A dry vane pump moves 5 m³/h and needs its air filtered on the way in and again on the way out, where graphite dust appears. The two filter chambers are mirror images, side by side under one cover.

One chamber, measured from the pump's shaft: x from 2 to 48 mm, y from -31 to 31, corners of 3 mm radius. A screw boss bites into the inner edge, out to x = 7.5 between y = ±3.5, sloping back to x = 2 at y = ±10.5. Cover and base leave 3.5 mm between their rims, which are 2.5 wide; inside the rims is an open room on both sides, except that the base stays solid round the air passage, from x = 34 and y = 17 out to the corner. A 7 mm air passage at (41, 24) must reach the cover's room unfiltered. Depots replace these by hand, so one spare should do for both. We need 6,000 a year plus spares.

One flat piece serves both chambers if it works either way up, so the filter is plain felt, die-cut, with no step or coated face. Turned over, it becomes its own mirror image. But with an outline the same at top and bottom, it drops in upside down too, with the hole at y = -24, 48 mm from the passage. Unpierced felt then covers the passage, and the hole opens a way round the rest, so all the air has to cross one 7 mm spot, 0.4 cm² instead of 20: that chokes the pump and soon clogs. So the felt's lower outer corner is cut off at 45°, to suit a chamber corner filled 10 mm along each side. That filling is asked of the designers of the cover, the base and the gasket between them, in both chambers, with the 2.5 mm rim carried along the cut: without it, air would get past the felt there. An upside-down felt then lands with a whole corner on the filling and holds the cover about 4 mm off there. That has to be heeded before the screws are driven, for they can crush so small a piece of soft felt.

It is 4 mm thick in a 3.5 mm space. The half millimetre of squeeze grips it all round the rim, and air can't creep past the edge. The outline follows the chamber, boss and filled corner included, 0.3 smaller, so it drops in by hand without buckling.

A 7 mm hole matches the passage and lets the air through to the cover's room. From there the incoming air crosses about 20 cm² of open felt, and the outgoing air takes the same way in reverse: at 5 m³/h that is some 0.7 m/s, slow enough for a small pressure loss.

The model, in FreeCAD:

```python
"""Filter felt. Clamped at its rim between end plate and cover; its hole joins the passage to the room in the cover."""

import FreeCAD as App
import Part
from FreeCAD import Vector

BLOCK_W = 104
PORT_X = 41
PASSAGE_Y = 24
PASSAGE_D = 7
LAND = 4
CHAMBER_Y = 31
CORNER_CUT = 10  # so that a felt can't go in upside down
FELT_T = 4
PASSAGES = [(-PORT_X, PASSAGE_Y), (PORT_X, PASSAGE_Y)]


def rounded(corners, by=0):
    """A face through corners (x, y, radius), counter-clockwise, grown by an amount."""
    points = [Vector(x, y, 0) for x, y, r in corners]
    arcs = []
    for i, (x, y, r) in enumerate(corners):
        before = (points[i] - points[i - 1]).normalize()
        after = (points[(i + 1) % len(points)] - points[i]).normalize()
        # normals of the two sides, into the face
        n1 = Vector(-before.y, before.x, 0)
        n2 = Vector(-after.y, after.x, 0)
        turn = 1 if before.cross(after).z > 0 else -1
        center = points[i] + (n1 + n2) * (turn * r / (1 + n1.dot(n2)))
        reach = -turn * (r + turn * by)
        middle = (n1 + n2).normalize()
        arcs.append([center + n * reach for n in (n1, middle, n2)])

    edges = []
    for i, arc in enumerate(arcs):
        following = arcs[(i + 1) % len(arcs)]
        edges.append(Part.Arc(*arc).toShape())
        edges.append(Part.LineSegment(arc[2], following[0]).toShape())
    return Part.Face(Part.Wire(edges))


def chamber(by=0):
    """The exhaust chamber."""
    near, far, y, boss = LAND / 2, BLOCK_W / 2 - LAND, CHAMBER_Y, 7.5
    return rounded([(near, -y, 3), (far - CORNER_CUT, -y, 3), (far, CORNER_CUT - y, 3), (far, y, 3), (near, y, 3), (near, boss + 3, 3), (boss, boss - 4, 5), (boss, 4 - boss, 5), (near, -boss - 3, 3)], by)


felt = chamber(-0.3).extrude(Vector(0, 0, FELT_T))
felt.translate(Vector(0, 0, -FELT_T / 2))

x, y = PASSAGES[1]
hole = Part.makeCylinder(PASSAGE_D / 2, FELT_T + 2, Vector(x, y, -FELT_T / 2 - 1))

result = felt.cut(hole)
Part.show(result)
```
